This rotary valve meters oil in a prosthetic knee's damper. Heights are from the valve block's lower face, along the valve's axis.

- Bore: 7 mm, honed; 7.1 mm below 8.25 mm, and 10.8 mm below 2.1 mm.
- A 3.5 mm port at 15.2 mm, from the cylinder's side, brings up to 200 bar. Its drilling crosses the bore and ends in the far wall as a plugged pocket, also 3.5 mm wide. Oil leaves at the top, above 22 mm, at up to 12 bar.
- 0° is fully open; the port is shut at 60°, with fine metering to 95° and end stops at 0 and 105°.
- Stop: a fixed 2 mm pin, 5.3 mm from the axis, opposite the port.
- Drive: a shaft with two flats 2 mm apart, reaching to 4 mm; 0.04 N m rated.
- It rests on a 7 mm washer, 0.5 mm thick, at the face.
- No oil may leak out below; shut, the valve must almost hold the knee.
- 16,000 a year.

Leakage and torque pull against each other here: the fit must be close, yet 0.04 N m must turn the spool under 200 bar.

Stainless 420 is machined soft, hardened, and ground to its own bore with 0.006 mm of play. A 3.5 mm cross hole in a 7 mm spool shuts after 60°. Two slits, 0.4 mm wide, run out to nothing by 95° and do the fine metering. A 4 mm bore leads the oil out at the top.

Pressure on one side would push with 20 MPa × 9.6 mm² = 192 N, and at a friction coefficient of 0.1 that alone takes 0.067 N m. Two side grooves and a ring channel therefore carry it to the far side too.

A lower channel drains leakage into the bore before it reaches the O-ring, which sits in the 7.1 mm mouth. The 10.6 mm flange has a curved gap that meets the pin at 0 and 105°. A slot 2.04 mm wide and 3.8 mm deep takes the shaft with little backlash.

The model, in FreeCAD:

```python
"""Valve spool. z = 0 is its lower end, which lies on the washer, 0.5 above the block's lower face. BLOCK_BOTTOM and LOWER_PORT are heights above the damper's lower pivot."""

import math
import FreeCAD as App
import Part
from FreeCAD import Vector

VALVE_TURN = 105  # a valve's port is shut at 60 degrees and its metering slits at 95; the rest is overlap
BLOCK_BOTTOM = 56
SPOOL_D = 7
SPOOL_L = 21
SPOOL_BORE = 4
SPOOL_PLAY = 0.006
TANG = 2
TANG_L = 3.8
TANG_PLAY = 0.04
SPOOL_WASHER = 0.5
SPOOL_FLANGE_R = 5.3
SPOOL_FLANGE = 1.5
STOP_PIN_D = 2
STOP_WAY = 2.5
SPOOL_GROOVE_Z, SPOOL_GROOVE_D, SPOOL_GROOVE = 4.7, 5.45, 1.5
DRAIN_Z, BALANCE_Z, CHANNEL_D, CHANNEL, DRAIN_D = 7.2, 10, 6, 1.1, 1
BYPASS_ZS, BYPASS_R, BYPASS = (11.7, 14), 3, 1
METER, METER_END, METER_OFFSET = 0.4, 65, 0.8  # width of a metering slit, the angle at which it runs out, and how far its floor is off centre
PORT_D = 3.5
LOWER_PORT = 71.2


def polar(r, angle, centre=Vector(0, 0, 0)):
    return centre + Vector(r * math.cos(math.radians(angle)), r * math.sin(math.radians(angle)), 0)


def arc(start, middle, end):
    return Part.Arc(start, middle, end).toShape()


def revolved(*points):
    """A half section, given as (radius, z), revolved about the z axis."""
    outline = [Vector(x, 0, z) for x, z in points]
    face = Part.Face(Part.makePolygon(outline + outline[:1]))
    return face.revolve(Vector(0, 0, 0), Vector(0, 0, 1), 360)


def groove(r_top, r_root, z, width):
    return [(r_top, z), (r_root, z), (r_root, z + width), (r_top, z + width)]


def drill_point(d, depth):
    """The room that a twist drill leaves, from z = 0 down, and 1 more above the mouth."""
    return revolved((0, 1), (0, -depth - 0.3 * d), (d / 2, -depth), (d / 2, 1))


def holes(table):
    """Cutters for a table of drillings: mouth, direction, drill and depth."""
    cutters = []
    for at, way, d, depth in table:
        place = App.Placement(Vector(*at), App.Rotation(Vector(0, 0, -1), Vector(*way)))
        cutters.append(drill_point(d, depth).transformed(place.toMatrix()))
    return cutters


SPOOL_R, SPOOL_PORT_Z = (SPOOL_D - SPOOL_PLAY) / 2, LOWER_PORT - BLOCK_BOTTOM - SPOOL_WASHER
METER_CENTRE = polar(-METER_OFFSET, 90 + math.degrees(math.asin(METER_OFFSET / 2 / SPOOL_R)) - METER_END)
SPOOL_HOLES = [((0, 0, SPOOL_L), (0, 0, -1), SPOOL_BORE, SPOOL_L - DRAIN_Z), ((-SPOOL_R, 0, SPOOL_PORT_Z), (1, 0, 0), PORT_D, SPOOL_D + 0.2),
               ((-SPOOL_R, 0, DRAIN_Z + CHANNEL / 2), (1, 0, 0), DRAIN_D, SPOOL_R - 1)]
STOP_ENDS = [turn + way * math.degrees((STOP_WAY - STOP_PIN_D) / 2 / SPOOL_FLANGE_R) for turn, way in ((-VALVE_TURN, 1), (0, -1))]

# Open, its port faces the cylinder, and the oil leaves through its top. Two slits that run out to nothing meter the stance over 35 degrees.
# Two bypass grooves and a channel lead the pressure to its far side, so that it bears no side load; a second channel drains what leaks before it reaches the O-ring.
# The gap in its flange meets the stop pin at both ends of the turn.
r = SPOOL_R
spool = revolved((0, 0), (SPOOL_FLANGE_R, 0), (SPOOL_FLANGE_R, SPOOL_FLANGE), *groove(r, r - 0.2, SPOOL_FLANGE, CHANNEL)[1:], *groove(r, SPOOL_GROOVE_D / 2, SPOOL_GROOVE_Z, SPOOL_GROOVE),
                 *groove(r, CHANNEL_D / 2, DRAIN_Z, CHANNEL), *groove(r, CHANNEL_D / 2, BALANCE_Z, CHANNEL), (r, SPOOL_L - 0.3), (r - 0.3, SPOOL_L), (0, SPOOL_L))
for hole in holes(SPOOL_HOLES):
    spool = spool.cut(hole)

# metering slit
slit_z = SPOOL_PORT_Z - METER / 2
slit = Part.makeBox(SPOOL_D, SPOOL_D, METER, Vector(0, -SPOOL_D, slit_z))
slit = slit.cut(Part.makeCylinder(r, METER + 2, METER_CENTRE + Vector(0, 0, slit_z - 1)))

# bypass groove
x, y = -BYPASS / 2, CHANNEL_D / 2 + BYPASS_R
low, high = BYPASS_ZS
near_low, far_low = Vector(x, y - BYPASS_R, low), Vector(x, y + BYPASS_R, low)
near_high, far_high = Vector(x, y - BYPASS_R, high), Vector(x, y + BYPASS_R, high)
outline = Part.Wire([
    arc(near_low, Vector(x, y, low - BYPASS_R), far_low),
    Part.makeLine(far_low, far_high),
    arc(far_high, Vector(x, y, high + BYPASS_R), near_high),
    Part.makeLine(near_high, near_low),
])
bypass = Part.Face(outline).extrude(Vector(BYPASS, 0, 0))

for cutter in (slit, bypass):
    for turn in (0, 180):
        spool = spool.cut(cutter.rotated(Vector(0, 0, 0), Vector(0, 0, 1), turn))

# gap for the stop pin
start, end = STOP_ENDS
middle = (start + end) / 2
inner, outer = SPOOL_FLANGE_R - STOP_WAY / 2, SPOOL_FLANGE_R + STOP_WAY / 2
outline = Part.Wire([
    arc(polar(outer, start), polar(outer, middle), polar(outer, end)),
    arc(polar(outer, end), polar(STOP_WAY / 2, end + 90, polar(SPOOL_FLANGE_R, end)), polar(inner, end)),
    arc(polar(inner, end), polar(inner, middle), polar(inner, start)),
    arc(polar(inner, start), polar(STOP_WAY / 2, start - 90, polar(SPOOL_FLANGE_R, start)), polar(outer, start)),
])
spool = spool.cut(Part.Face(outline).extrude(Vector(0, 0, SPOOL_FLANGE)))

# slot for the tang
width = TANG + TANG_PLAY
spool = spool.cut(Part.makeBox(width, 2 * SPOOL_D, TANG_L, Vector(-width / 2, -SPOOL_D, 0)))

result = spool.removeSplitter()
Part.show(result)
```
